- Joins a drive wheel's tyre to its steel axle in a household robot. Two per robot, 200,000 a year.
- Datum: the axle's shoulder, plus toward the gear case.
- Axle: beyond the shoulder a hexagon 5 across flats runs to -6.1, with an M2.5 thread in its end. The screw has a washer head 9 across.
- Gear case: a boss 13 across ends at +1.2, with a bush flange 11 across to +0.2; its flat wall is at +12.2. From that wall a gear pin's boss, 4.8 across and 18.9 from the axle's middle, stands out to +10.8.
- Tyre: 60 outside, 48 bore, from -7.3 to +11.2, with six slots 3 wide and 1 deep in the bore.
- A fixed wall stands at -10.8; at its foot, the edge of the floor opening that the wheel passes through is at -10.3.
- Load 16 N at the tyre's middle; torque up to 0.4 N m, both ways.
- Wet floors, grit and hair.

The gear case's boss reaches into the middle of the tyre, so the hub has to be a dish: a rim 48 across, open toward the case, with its web on the far side. It is moulded in PC-ABS, with 2.5 mm in the web and 2.2 at the open edge.

The web's outer face lies at -6.1, level with the axle's end. The screw's washer then seats on steel and overlaps the web, so tightening doesn't crush plastic. A hexagonal socket takes the torque over the full 6.1 mm, and six ribs carry it from the socket's boss to the rim.

Six keys fill the tyre's slots. At 0.4 N m each sees 400 / 24 / 6 = 2.8 N, so the glue needn't hold the drive alone. A flange 51 across stops the tyre on the side away from the gear case, and the mould parts there. The rim ends 1 mm from the case, a narrow way in for hair. Its inside passes the gear pin's boss by 21.8 - 18.9 - 2.4 = 0.5 mm.

CAD program (build123d, mm):

```python
"""Wheel hub, about the axle's axis. z = 0 is the gear case's flat wall, plus toward the case; the axle's shoulder, the brief's datum, is at z = -12.2."""

import math
from build123d import *

WALL = 2.5
THIN = 2.2
DRAFT = 0.6
CORNER = 1
ROOT = 0.6
HOLLOW = -1
WHEEL_W = 20
HUB_D = 48
TYRE_KEYS = 6
GEAR_PLAY = 0.2
AXLE_HEX = 5
AXLE_HEX_L = 6.1
AXLE_BOSS = -11
AXLE_SHOULDER, WHEEL_FACE = AXLE_BOSS - 1 - GEAR_PLAY, -1


def lean(height, draft=DRAFT):
    return abs(height) * math.tan(math.radians(draft))


def rect(x0, x1, y0, y1, r=0):
    with BuildSketch() as sketch:
        with Locations(((x0 + x1) / 2, (y0 + y1) / 2)):
            RectangleRounded(abs(x1 - x0), abs(y1 - y0), r) if r else Rectangle(abs(x1 - x0), abs(y1 - y0))
    return sketch.face()


def oblong(length, width, r=0, at=(0, 0)):
    return rect(at[0] - length / 2, at[0] + length / 2, at[1] - width / 2, at[1] + width / 2, r)


def hexagon(across_flats, turn=0):
    with BuildSketch() as sketch:
        RegularPolygon(across_flats / 2, 6, major_radius=False, rotation=turn)
    return sketch.face()


def prism(face, z0, z1, draft=DRAFT):
    """The sketch at z0, extruded to z1 with its sides leaning in by the draft (out, if that is negative)."""
    solid = Solid.extrude(face.moved(Pos(0, 0, z0)), (0, 0, z1 - z0))
    if not draft:
        return solid
    walls = [f for f in solid.faces() if abs(f.normal_at().Z) < 0.5]
    return solid.draft(walls, Plane((0, 0, z0), z_dir=(0, 0, z1 - z0)), draft)


def revolved(profile, at=(0, 0)):
    """A closed profile of (radius, z) turned about an upright axis; a third number rounds that corner."""
    face = Face(Wire.make_polygon([(r, 0, z) for r, z, *_ in profile]))
    for r, z, rounding in (corner for corner in profile if len(corner) == 3):
        face = face.fillet_2d(rounding, [face.vertices().sort_by_distance((r, 0, z))[0]])
    return Solid.revolve(face, 360, Axis.Z).moved(Pos(*at))


def taper(d0, z0, d1, z1, at=(0, 0)):
    return revolved([(0, z0), (d0 / 2, z0), (d1 / 2, z1), (0, z1)], at)


def cut(solids):
    add(solids, mode=Mode.SUBTRACT)


def pocket(face, z0, z1, draft=DRAFT):
    cut(prism(face, z0, z1, draft))


def posts(spots, d, root, top):
    """Drafted posts, d across at their free end."""
    return [taper(d + 2 * lean(top - root), root, d, top, at) for at in spots]


def corners(part, way, edges=None):
    """The edges, of the whole part or of those given, at which two faces meet sharply: inside corners if way is HOLLOW, outside ones if it is 1."""
    sides = {edge: [] for edge in edges or part.edges()}
    for face in part.faces():
        for edge in face.edges():
            if edge in sides:
                sides[edge].append((face.normal_at(edge @ 0.5), edge))
    pairs = (pair for pair in sides.values() if len(pair) == 2)
    sharp = [edge for (first, edge), (second, _) in pairs if way * first.cross(second).dot(edge % 0.5) > 0.5]
    return sorted(sharp, key=lambda edge: [round(v, 2) for v in edge @ 0.5])


def blend(body, solids, r, where=lambda at: True):
    """Adds the solids and rounds the inside corners in which they meet the body."""
    add(solids)
    hollows = corners(body.part, HOLLOW, body.edges(Select.LAST))
    fillet([edge for edge in hollows if where(edge @ 0.5) and any(solid.distance_to(edge @ 0.5) < 0.001 for solid in solids)], r)


def tyre_keys(grow):
    return [oblong(3 + 2 * grow, 3 + 2 * grow, at=(HUB_D / 2 - 0.5, 0)).moved(Rot(0, 0, 360 * (k + 0.25) / TYRE_KEYS)) for k in range(TYRE_KEYS)]


back, r = WHEEL_FACE - WHEEL_W, HUB_D / 2
web = AXLE_SHOULDER - AXLE_HEX_L  # flush with the axle's end, so that the screw seats on steel
with BuildPart() as hub:
    add(revolved([(0, web), (r - WALL, web, CORNER), (r - WALL + 0.05, back), (r + 1.5, back), (r + 1.5, back + 1.5), (r + 0.2, back + 1.5), (r, WHEEL_FACE), (r - THIN, WHEEL_FACE),
                  (r - THIN - 0.2, web + WALL, CORNER), (0, web + WALL)]))
    add([prism(key, back + 1, WHEEL_FACE) for key in tyre_keys(0)])
    blend(hub, posts([(0, 0)], AXLE_HEX + 4.6, web + 1, AXLE_SHOULDER), CORNER)
    blend(hub, [prism(rect(4, r - 1.5, -0.7, 0.7).moved(Rot(0, 0, 60 * k + 45)), web + 1, AXLE_SHOULDER - 0.5) for k in range(6)], ROOT, lambda at: at.Z < AXLE_SHOULDER - 0.6)
    pocket(hexagon(AXLE_HEX + 0.16), AXLE_SHOULDER, web)

result = hub.part
```
